Design the rear cover of a sealed outdoor actuator, 20,000 a year, for brief immersion and -40 to +85 °C. Measured as (across, up) from the ball screw's axis and back from the housing's rear face, it closes a 78 x 148.5 mm outline reaching 112 mm up, over a 1 mm gasket that works at 0.8 mm, and meets M5 threads at (±31, 98) and (±33, 22.5), 4 mm dowels at (±30, -13) and 7 mm cables at (±28.5, 107). On the axis it holds a pin adapter with a 27.9 mm neck and a 40 mm square, whose shoulder stands 45 mm back and whose nut seats at 54 mm, against 18,000 N x 10 mm / 2π = 28.6 Nm but no thrust; at (-14, 54) it carries a 14 x 16 mm bush, 10 mm back, and takes an M16 x 1.5 plug with a 25 mm head.

The cover carries torque but no thrust, so it can be a thin shell. I die-cast it in zinc, which fills 2.5 mm walls and releases at 0.6 degrees of draft, and machine the seats afterwards.

A 40.15 mm square pocket, 3 mm deep, keys the adapter, and a 28 mm bore centres its neck. The torque leaves through the dowels, which stand 60 mm apart: 28.6 Nm / 0.06 m = 477 N on each.

Round each screw a metal land, 7.8 mm across and 0.8 mm high, meets the housing, so tightening cannot crush the gasket. The screw heads sit in pockets that open to the sides. Two open channels let the cables pass over the top.

The boss for the hand shaft's bush keeps 3 mm of wall round it. Behind the bush the bore widens to the plug's thread, and a recess sinks the plug's head below the rear wall.

The model, in FreeCAD:

```python
"""Rear cover."""

import FreeCAD as App
import Part
from FreeCAD import Vector
from math import cos, radians, sin, tan

CENTRE = (0, 0)


def polar(r, angle, start=CENTRE):
    return start[0] + r * cos(radians(angle)), start[1] + r * sin(radians(angle))


def both(*places):
    return [(side * y, h) for y, h in places for side in (-1, 1)]


AXIS_Z, TOP, HALF_WIDTH, WIDEST, SIDE_R = 36.5, 112, 39, 38, 925
TOP_CROWN, CROWN, EDGE, WALL = 4.5, 3, 2, 2.5
DRAFT, LEAST_DRAFT, ROOF_FALL = 1, 0.6, 1.8
SLOPE, LEAST_SLOPE, ROOF_SLOPE = (tan(radians(angle)) for angle in (DRAFT, LEAST_DRAFT, ROOF_FALL))
GASKET_GAP = 0.8
SCREW_BOSS_R = 5.8
LAND_D = 7.8
X_BACK_LOW, X_BACK_HIGH, BACK_R = -52, -45, 19
X_BOSS, X_COLLAR, BOSS_D, PILOT_D = -54, -45, 42, 28
CHANNEL = (28.5, 107)
CHANNEL_R = 3.8
UPPER_SCREWS, X_UPPER_SEAT, LOWER_SCREWS, X_LOWER_SEAT, POCKET_R = both((31, 98)), -37, both((33, 22.5)), -44.5, 5.5
OVERRIDE, RECESS_D, X_RECESS, PLUG_THREAD, PLUG_SEAL = (-14, 54), 27, -41, 16, (21, 1.5)
PLUG_DEPTH = 11
SEATS, FINE_PITCH = [(UPPER_SCREWS, X_UPPER_SEAT), (LOWER_SCREWS, X_LOWER_SEAT)], 1.5
SQUARE, SQUARE_DEPTH = 40, 3  # keys the rear adapter in the cover
X_COVER_BUSH = -26
DOWELS = both((30, -13))
DOWEL_D = 4
DOWEL_SEAT, DOWEL_DEPTH = DOWEL_D + 0.03, 9
COVER_BUSH = (10, 14, 16)


def cut_all(shape, tools):
    for tool in tools:
        shape = shape.cut(tool)
    return shape


def below(shape, z):
    """The part of a shape that lies under z."""
    return shape.cut(Part.makeBox(200, 300, 100, Vector(-100, -100, z)))


def rod(d, z0, z1, places=(CENTRE,)):
    return [Part.makeCylinder(d / 2, abs(z1 - z0), Vector(*place, min(z0, z1))) for place in places]


def post(d, z0, z1, places=(CENTRE,), draft=DRAFT):
    """A cone that is d across at z0 and grows by its draft toward z1."""
    height = abs(z1 - z0)
    end_r = d / 2 + height * tan(radians(draft))
    return [Part.makeCone(d / 2, end_r, height, Vector(*place, z0), Vector(0, 0, z1 - z0)) for place in places]


def slot(place, r, z):
    """A slot outline that runs 16 outward from its place."""
    x, y = place
    way = 1 if x > 0 else -1
    far = x + 16 * way
    return Part.Wire([
        Part.Arc(Vector(x, y + r, z), Vector(x - way * r, y, z), Vector(x, y - r, z)).toShape(),
        Part.makeLine(Vector(x, y - r, z), Vector(far, y - r, z)),
        Part.Arc(Vector(far, y - r, z), Vector(far + way * r, y, z), Vector(far, y + r, z)).toShape(),
        Part.makeLine(Vector(far, y + r, z), Vector(x, y + r, z)),
    ])


def lug(r, z0, z1, places, draft=LEAST_DRAFT):
    """A round-ended boss that runs out sideways and grows from z0 toward z1."""
    end_r = r + abs(z1 - z0) * tan(radians(draft))
    return [Part.makeLoft([slot(place, r, z0), slot(place, end_r, z1)], True, True) for place in places]


def rounded(corners):
    """A closed outline through corners of (point, radius)."""
    bends = []
    for i, (point, r) in enumerate(corners):
        if not r:
            bends.append((point, None, point))
            continue
        back = (corners[i - 1][0] - point).normalize()
        ahead = (corners[(i + 1) % len(corners)][0] - point).normalize()
        half = back.getAngle(ahead) / 2
        middle = point + (back + ahead).normalize() * (r / sin(half) - r)
        bends.append((point + back * (r / tan(half)), middle, point + ahead * (r / tan(half))))
    edges = []
    for i, (start, middle, end) in enumerate(bends):
        edges.append(Part.makeLine(bends[i - 1][2], start))
        if middle is not None:
            edges.append(Part.Arc(start, middle, end).toShape())
    return Part.Wire(edges)


def square(size, r, z0, z1, draft):
    """A round-cornered square block that grows from z0 toward z1."""
    wires = []
    for z in (z0, z1):
        grow = abs(z - z0) * tan(radians(draft))
        half = size / 2 + grow
        wires.append(rounded([(Vector(x * half, y * half, z), r + grow) for x, y in ((-1, -1), (1, -1), (1, 1), (-1, 1))]))
    return Part.makeLoft(wires, True, True)


def blind(d, depth, z, places):
    """Reamed holes, each over a deeper drilled one."""
    return rod(d, z, z - depth, places) + rod(round(d) - 0.2, z, z - depth - 0.6, places)


def hull(inset=0):
    """The crowned body behind the seam, inset from its skin."""
    def top(x, r=0, crown=CROWN):
        return x, TOP - inset + x * ROOF_SLOPE, crown, -TOP_CROWN, r

    def bottom(x, r=0, crown=CROWN):
        return x, inset - AXIS_Z - x * SLOPE, crown, CROWN, r

    corners = [
        top(10, crown=0),
        top(X_BACK_HIGH + inset, BACK_R - inset),
        bottom(X_BACK_LOW + inset, BACK_R + 2 - inset, CROWN / 2),
        bottom(10, crown=0),
    ]
    profiles = []
    for side in (-1, 0, 1):
        profiles.append(rounded([
            (Vector(side * (HALF_WIDTH + 1), h + dh * abs(side), x + dx * abs(side)), r)
            for x, h, dx, dh, r in corners
        ]))
    body = Part.makeLoft(profiles, True, False, False, 8)
    for side in (-1, 1):
        cylinder = Part.makeCylinder(SIDE_R - inset, 500, Vector(0, 0, -250))
        cylinder.Placement = App.Placement(
            Vector(side * (HALF_WIDTH - SIDE_R), WIDEST, 0),
            App.Rotation(Vector(0, 1, 0), side * DRAFT) * App.Rotation(Vector(0, 0, 1), 90),
        )
        body = body.common(cylinder)
    sides = [face for face in body.Faces if isinstance(face.Surface, Part.Cylinder)]
    rims = [edge for face in sides for edge in face.Edges if edge.CenterOfMass.z < 9]
    if inset > 0:
        return body.makeFillet(EDGE, rims)
    return body.makeChamfer(EDGE, rims)


def channel_place(x):
    return CHANNEL[0] - x * SLOPE, CHANNEL[1] - x * ROOF_SLOPE


def channels(wall=0):
    """The two cable channels, from the seam to the back."""
    flare = SLOPE + LEAST_SLOPE
    wires = []
    for run in (-3, -X_BOSS):
        r, (y, h) = CHANNEL_R + wall + run * flare, channel_place(run)
        left, right = polar(r, 182), polar(r, -2)
        points = [left, (0, -r), right, polar(12, 88, right), polar(12, 92, left)]
        left, low, right, upper_right, upper_left = [Vector(y + u, h + run * flare + v, -run) for u, v in points]
        arc = Part.Arc(left, low, right).toShape()
        wires.append(Part.Wire([arc] + Part.makePolygon([right, upper_right, upper_left, left]).Edges))
    channel = Part.makeLoft(wires, True, True)
    return [channel, channel.mirror(Vector(0, 0, 0), Vector(1, 0, 0))]


def cover_room():
    room = cut_all(below(hull(WALL), 1), channels(WALL))
    for places, seat in SEATS:
        room = cut_all(room, lug(SCREW_BOSS_R, 2, X_BOSS, places))
        room = cut_all(room, lug(POCKET_R + WALL, seat + 3, X_BOSS, places, draft=3))
    room = cut_all(room, lug(1.2, 2, X_BOSS, DOWELS))
    room = cut_all(room, post(6.4, 2, X_BOSS, DOWELS, LEAST_DRAFT))
    room = cut_all(room, lug(4, 2, X_BOSS, both((HALF_WIDTH - 6, CHANNEL[1] - 2))))
    room = room.cut(square(SQUARE + 6, 12, X_COLLAR + SQUARE_DEPTH, X_BOSS, 2))
    room = room.fuse(square(SQUARE + 0.15, 9, X_COLLAR, X_COLLAR + SQUARE_DEPTH, DRAFT))
    room = cut_all(room, post(RECESS_D + 2 * WALL, X_RECESS + 4, X_BOSS, [OVERRIDE], 2))
    return cut_all(room, post(20, X_COVER_BUSH + COVER_BUSH[2], X_BOSS, [OVERRIDE]))


def cover_holes():
    holes = []
    for places, seat in SEATS:
        holes += post(5.3, 1, seat - 1, places, draft=LEAST_DRAFT)
    return holes


def cover_skin():
    skin = below(hull(), -GASKET_GAP)
    skin = skin.fuse(post(BOSS_D - 1, X_BOSS, X_COLLAR, draft=12)[0])
    skin = cut_all(skin, channels())
    for places, seat in SEATS:
        skin = cut_all(skin, lug(POCKET_R, seat, X_BOSS, places, draft=3))
    return cut_all(skin, post(RECESS_D - 0.5, X_RECESS, X_BOSS, [OVERRIDE], 2))


cover = cover_skin()
for land in rod(LAND_D, -GASKET_GAP, 0, UPPER_SCREWS + LOWER_SCREWS):
    cover = cover.fuse(land)
cover = cut_all(cover, [cover_room()] + cover_holes())
cover = cut_all(cover, rod(PILOT_D, X_BOSS, X_COLLAR))
cover = cut_all(cover, post(PILOT_D, X_COLLAR - 1, X_COLLAR, draft=30))
cover = cut_all(cover, blind(DOWEL_SEAT, DOWEL_DEPTH, -GASKET_GAP, DOWELS))
cover = cut_all(cover, rod(COVER_BUSH[1], X_RECESS, 0, [OVERRIDE]))
cover = cut_all(cover, rod(PLUG_THREAD - FINE_PITCH, X_RECESS, X_RECESS + PLUG_DEPTH + 4, [OVERRIDE]))
cover = cut_all(cover, rod(PLUG_THREAD, X_RECESS, X_RECESS + PLUG_DEPTH, [OVERRIDE]))
cover = cut_all(cover, rod(PLUG_SEAL[0], X_RECESS, X_RECESS + PLUG_SEAL[1], [OVERRIDE]))

result = cover.removeSplitter()
Part.show(result)
```
